This panel covers the front of a round robot vacuum's top, beside a lid of the same level. The datum is the robot's axis on the shell's flat deck, x forward. Lid and panel form one disc of 163 mm radius, 4 mm above the deck; the lid ends at x 42.7, but for two tails that run on under the panel to x 54, from y ±113 to ±143.7, with their tops at z 1.7; they swing down as the lid opens. At x 100 sits a round cap of 70 mm, whose lower edge lies at z 0.5. Its three hooks, at 0, 120 and 240°, catch upward at z −4.1, 35.6 mm from its centre. The deck is open there, 84 mm across. Two keys of 7.2 × 19 mm, long side across, rise through the panel at x 100, y ±52. Before and behind each, at x 111 and 89, a 5 mm boss of the shell rises to z 1.8. Screws of 2.2 mm come from below at (62, ±118) and (146, ±42), where the shell has sockets 5.4 mm wide down to z −4. A hand may press on the cap with 50 N. Yearly need: 30,000.

A visible cover with hooks, bosses and openings in one piece calls for injection moulding, and ABS gives a good satin face.

The top is 2 mm thick, and a rim round the disc's edge stands on the deck. Toward the lid the panel ends at x 44, which leaves a seam of 1.3 mm. Four bosses reach down into the shell's sockets; they locate the panel and take the screws, so none shows on top.

Round the cap the surface falls in a dish 83 mm across to a collar that ends at z −4. The hooks catch under this collar. Three ledges between the hooks carry the cap's edge. A hand at the cap's edge can put all 50 N on one of them; even at its tip, 2.75 mm out, that bends the 8 × 2 mm ledge to 26 MPa, which ABS bears. The collar passes the load to the top, which sinks 0.2 mm and then rests on the shell's four bosses beside the keys.

The key openings leave 0.3 mm all round. Shallow ripples ring the dish, and a fine groove runs from each key to the rim.

The model, in CadQuery:

```python
"""Front panel. Here z runs from the floor; the deck, the brief's datum, lies at 81."""

import cadquery as cq

WALL, DEEP_DRAFT = 2, 0.55
SMALL_PILOT = 1.75
SMALL_BOSS = 5
SIDES = (-1, 1)  # right, left
HEIGHT = 85
DECK = 81
TOP_R, SEAM_X = 163, 43.5  # lid and front panel
SCANNER_X, CAP_R, DISH_R, RIPPLES = 100, 35, 41.5, (45, 48.5, 52)
KEY_Y, KEY_W, KEY_L = 52, 7.2, 19
PANEL_SCREWS = [(62, 118), (146, 42)]


def both(*places):
    """Each place and its mirror image across the centre line."""
    return [(x, side * y) for x, y in places for side in SIDES]


def turned(*profile, x=0):
    """Revolves a profile of (radius, z) points."""
    return cq.Workplane("XZ", origin=(x, 0, 0)).polyline(profile).close().revolve(360, (0, 0, 0), (0, 1, 0))


under = HEIGHT - WALL
panel = turned(
    (0, under),
    (TOP_R - 1.8, under),
    (TOP_R - 1.7, DECK),
    (TOP_R, DECK),
    (TOP_R - 0.1, HEIGHT - 0.6),
    (TOP_R - 0.7, HEIGHT),
    (0, HEIGHT),
)
behind_seam = (
    cq.Workplane("XZ")
    .polyline([
        (SEAM_X + 3, DECK - 1),
        (SEAM_X + 3, under),
        (SEAM_X + 1, under),
        (SEAM_X + 0.5, under + 0.5),
        (SEAM_X + 0.5, 90),
        (-200, 90),
        (-200, DECK - 1),
    ])
    .close()
    .extrude(200, both=True)
)
panel = panel.cut(behind_seam)

# Dish round the cap, its ripples, and the seam through the keys
panel = panel.union(
    turned((0, 77), (CAP_R + 1.8, 77), (CAP_R + 2, 80.6), (DISH_R + 0.5, under), (0, under), x=SCANNER_X)
)
panel = panel.cut(
    turned((0, 76), (CAP_R + 0.15, 76), (CAP_R + 0.3, 82.4), (DISH_R, HEIGHT), (0, HEIGHT), x=SCANNER_X)
)
for r in RIPPLES:
    panel = panel.cut(turned((r - 0.6, HEIGHT), (r, HEIGHT - 0.15), (r + 0.6, HEIGHT), x=SCANNER_X))

seams = (
    cq.Workplane("XY", origin=(0, 0, HEIGHT - 0.5))
    .pushPoints(both((SCANNER_X, (KEY_Y + 5 + 200) / 2)))
    .rect(0.7, 200 - (KEY_Y + 5))
    .extrude(0.5)
)
keys = (
    cq.Workplane("XY", origin=(0, 0, under - 1))
    .pushPoints(both((SCANNER_X, KEY_Y)))
    .rect(KEY_W + 0.6, KEY_L + 0.6)
    .extrude(WALL + 1)
    .edges("|Z")
    .fillet(1.2)
)
panel = panel.cut(seams).cut(keys)

# Ledges under the cap, screw bosses
ledges = (
    cq.Workplane("XY", origin=(SCANNER_X, 0, 79.5))
    .polarArray(CAP_R - 0.8, 60, 360, 3)
    .rect(3.6, 8)
    .extrude(2)
)
bosses = (
    cq.Workplane(cq.Plane(origin=(0, 0, under), xDir=(1, 0, 0), normal=(0, 0, -1)))
    .pushPoints(both(*PANEL_SCREWS))
    .circle(SMALL_BOSS / 2)
    .extrude(under - (DECK - 4), taper=DEEP_DRAFT)
)
pilots = (
    cq.Workplane("XY", origin=(0, 0, DECK - 4))
    .pushPoints(both(*PANEL_SCREWS))
    .circle((SMALL_PILOT + 0.05) / 2)
    .extrude(under - (DECK - 4), taper=DEEP_DRAFT)
)
panel = panel.union(ledges).union(bosses).cut(pilots)

result = panel
```
